This disc locks a heavy rotary table: it turns with the table, and is pinched near its inner edge by two friction faces that don't turn, between radii 386 and 430 mm. Take the top of the table bearing's inner ring as datum. The disc lies on that ring, which spans radii 475 to 565 mm, and is gripped there by the table's hub and M16 screws on radius 495 mm, spaced 6° from 0°, with none at 30°, 90° and every 60° on. The hub's lip around it has a 1,130 mm bore. The lower friction face rests 0.25 mm below the datum, the upper is fixed 2.25 mm above it; when clamping, the lower pushes the disc up against the upper. Both together pass 21 kN m. Released, the disc must run free. The need is 20 a year, for an oily room.

The disc must be stiff in the direction of turning and soft across it. A flat 2 mm ring of spring steel does both. It runs with 0.25 mm on each side, and clamping bends it by 0.25 mm over the free 45 mm between friction face and bearing ring.

- Bending: 3 x 210,000 x 2 x 0.25 / 45² = 156 MPa, low for spring steel.
- Shear at radius 430 mm: 21 x 10⁶ / (2π x 430² x 2) = 9 MPa.

Bending force grows with the cube of thickness, so 3 mm would take 3.4 times as much from the clamp.

The bore is 772 mm, level with the friction faces' inner edge. The outside is 1,129.5 mm, to drop into the lip. The 54 screw holes are 17.5 mm. Laser cutting from hardened and ground plate leaves the faces flat and hard, with no later heat treatment to warp them.

CAD program (OpenSCAD, mm):

```openscad
// Brake disc.

$fn = 96;

CLEAR = 17.5;  // M16, ISO 273
SINK = 26;  // M16, DIN 974
HOLE_PLAY = 0.5;  // on the diameter, where a piece only passes through
PLATEN_BOLTS = [500, 6, 30];  // radius, count, first angle
BEARING_WASHER_D = 1130;
BEARING_INNER = [495, 60, 0];
DISC_T = 2;
PAD_R = 386;

function polar(r, angle) = [r * cos(angle), r * sin(angle)];

// The points of a hole circle.
function circle_points(pattern) =
    [for (k = [0 : pattern[1] - 1]) polar(pattern[0], pattern[2] + k * 360 / pattern[1])];

// The bearing's screws, less those that the platen's bolts displace.
HUB_POINTS = [
    for (p = circle_points(BEARING_INNER))
        if (min([for (bolt = circle_points(PLATEN_BOLTS)) norm(p - bolt)]) > SINK) p
];

linear_extrude(DISC_T)
    difference() {
        circle(d = BEARING_WASHER_D - HOLE_PLAY, $fn = 720);
        circle(PAD_R, $fn = 720);
        for (p = HUB_POINTS)
            translate(p) circle(d = CLEAR);
    }
```
